A servo's lead must survive a 10 N tug and repeated bending where it leaves the case. Datum: the middle core's centre at the case's outer face, x outward, z up.

- Lead: three cores of ø1.4 mm, side by side at 1.4 mm and joined by webs 0.8 mm thick.
- End wall: 0.7 mm thick, with a notch open at the top. It is 5.4 mm wide at its sill, z −1.4, and 5.6 mm at its top, z 2.7. The wall slides up from below in assembly.
- The case part above closes the notch at z 2.4. From it a peg, 3.4 mm wide, comes down to z 1.4 between x −1.1 and 0. It must carry you before the wall is fitted.
- Inside, a circuit board ends at x −2.45. Two screw bosses, which come up with the wall, leave 6.1 mm between them behind the notch.
- Outside, 8 mm is free.

Dust should stay out of the notch. Temperatures run from 0 to 45 °C, and 100,000 leads are needed yearly.

It has to grip three cores, seal a notch and bend, so it is a soft TPE moulded straight onto the lead. Threading a loose sleeve over 100,000 leads would cost more and grip less.

A groove of 0.8 mm takes the 0.7 mm wall. Outside it is a flange of 7.8 × 4.8 mm; inside, a keeper of 6.0 × 4.8 × 1.2 mm reaches 1 mm below the sill and takes the tug. It ends at x −2.0, short of the board, and passes between the bosses with 0.05 mm a side. Chamfers under both lead the wall into the groove.

The throat fills the notch's 5.4 mm at the sill and reaches 0.15 mm below it, so the closed case squeezes it out into the notch's wider top, against dust. A socket in its top, 0.1 mm smaller than the peg each way, grips the peg until the wall is on.

The boot tapers over 5.5 mm, from 6.8 × 3.6 to 5.3 × 2.2 mm, to spread the bend along the cores.

CAD program (CadQuery, mm):

```python
"""Strain relief. It is moulded onto the lead. Its origin is where the middle core passes the case's outer face."""

import cadquery as cq

SMALL_R = 0.12
WALL, INSIDE_R = 0.7, 0.3
PLAY = 0.1
CORE_D = 1.4
FLANGE_T, FLANGE_W, FLANGE_H = 1.2, 7.8, 4.8
BOOT_L, BOOT_ROOT, BOOT_TIP, BOOT_R = 5.5, (6.8, 3.6), (5.3, 2.2), 0.8
THROAT_W, THROAT_H, KEEPER_T, KEEPER_W, KEEPER_LEAD_IN = 5.4, 2.8, 1.2, 6.0, 0.4
PEG_L, PEG_W, SQUEEZE, CORE_WEB = 1.1, 3.4, 0.15, 0.8  # the throat plugs onto the peg of the case part above and is squeezed between that part and the notch's sill


def rounded_rect(width, height):
    return cq.Sketch().rect(width, height).vertices().fillet(BOOT_R).reset()


def lead_section():
    """The ribbon of three cores, in the plane of the case's end."""
    return (
        cq.Sketch()
        .rarray(CORE_D, CORE_D, 3, 1)
        .circle(CORE_D / 2)
        .reset()
        .rect(2 * CORE_D, CORE_WEB)
        .clean()
    )


def lead_in(x, width):
    """Cutter for the chamfer along a lower edge at x."""
    return (
        cq.Workplane("XZ", origin=(x, 0, -FLANGE_H / 2))
        .polygon(4, 2 * KEEPER_LEAD_IN)
        .extrude(width, both=True)
    )


groove = WALL + PLAY
keeper = (  # behind the case's wall
    cq.Workplane("YZ", origin=(-groove, 0, 0))
    .placeSketch(rounded_rect(KEEPER_W, FLANGE_H))
    .extrude(-KEEPER_T)
    .cut(lead_in(-groove, KEEPER_W))
)

flange = (
    cq.Workplane("YZ")
    .placeSketch(rounded_rect(FLANGE_W, FLANGE_H))
    .extrude(FLANGE_T)
    .faces(">X")
    .edges()
    .fillet(INSIDE_R)
)
boot = (
    cq.Workplane("YZ", origin=(FLANGE_T, 0, 0))
    .placeSketch(
        rounded_rect(*BOOT_ROOT),
        rounded_rect(*BOOT_TIP).moved(cq.Location(cq.Vector(0, 0, BOOT_L))),
    )
    .loft()
)
relief = flange.union(boot).faces(">X").edges().fillet(SMALL_R)

# Lead-in under the flange, throat in the case's notch, and the socket for the peg
throat_depth = (FLANGE_H + THROAT_H) / 2 + SQUEEZE
throat = (
    cq.Workplane("XY")
    .box(groove, THROAT_W, throat_depth, centered=(False, True, False))
    .translate((-groove, 0, FLANGE_H / 2 - throat_depth))
)
socket = (
    cq.Workplane("XY", origin=(-PEG_L / 2, 0, THROAT_H / 2 + SQUEEZE))
    .box(PEG_L - PLAY, PEG_W - PLAY, FLANGE_H, centered=(True, True, False))
)
lead = (
    cq.Workplane("YZ")
    .placeSketch(lead_section())
    .extrude(FLANGE_T + BOOT_L, both=True)
)
relief = (
    relief.cut(lead_in(0, FLANGE_W))
    .union(throat)
    .union(keeper)
    .cut(socket)
    .cut(lead)
)

result = relief
```
